- Ends a cross tube under a robot's battery, so that the tube can be bolted between two side walls and let down again. 200 a year.
- The tube is 40 wide and 20 high, of 3 mm steel.
- Datum: the underside of the tube, at its middle. The wall has two holes for M8 bolts, 12 mm up and 30 mm to each side.
- From the tube's end to the wall's inner face there are 8.2 mm.
- The bolts are put in from outside and reach 12 mm past the wall's inner face. Nobody can hold a nut inside.
- Four lugs share about 50 kg. The robot works outdoors on rough ground.

With no way to hold a nut, the lug itself must carry the thread. I make it 7 mm thick, from S235, which welds to the tube without trouble. One bolt diameter, 8 mm, would leave 0.2 mm to the wall, which is too little to slide the tray up: coats of about 0.08 mm on lug and wall take 0.16 mm of it, and frame and tray, both welded and some 450 mm wide, can't be held to the 0.04 mm that stay. At 7 mm, 1.2 mm is left, or 1.04 mm under the coats, and the bolts pull the 4 mm wall in by that much. The thread still has 5.6 turns.

The bolt ends come out 5 mm behind the lug. At 30 mm from the middle they pass beside the tube, whose side is at 20 mm, and 6 mm stay between thread and tube for the weld.

The plate is 84 mm long, 22 mm high and rounded at its corners by 3 mm. A share of 123 N is nothing for two M8 bolts; the size comes from thread, weld and the room to the wall.

Laser cut, tapped, welded, then coated with the tray, with the threads plugged.

The model, in CadQuery:

```python
"""Tray lug, drawn flat: y is up from the tube's underside, and z runs from the tube's end toward the wall."""

import cadquery as cq

SIDES = (1, -1)  # right, left
FLOOR_Z = 110
TRAY_LUG = (84, 22, 7)  # its thickness leaves 1.2 to the wall, so that the tray can be slid up
TRAY_BOLT_Y = 30
TRAY_BOLT_Z = 122

TRAY_LUG_HOLES = [(s * TRAY_BOLT_Y, TRAY_BOLT_Z - FLOOR_Z) for s in SIDES]

result = (
    cq.Workplane("XY")
    .box(*TRAY_LUG, centered=(True, False, False))
    .edges("|Z")
    .fillet(3)
    .faces(">Z")
    .workplane(origin=(0, 0, 0))
    .pushPoints(TRAY_LUG_HOLES)
    .hole(8)
)
```
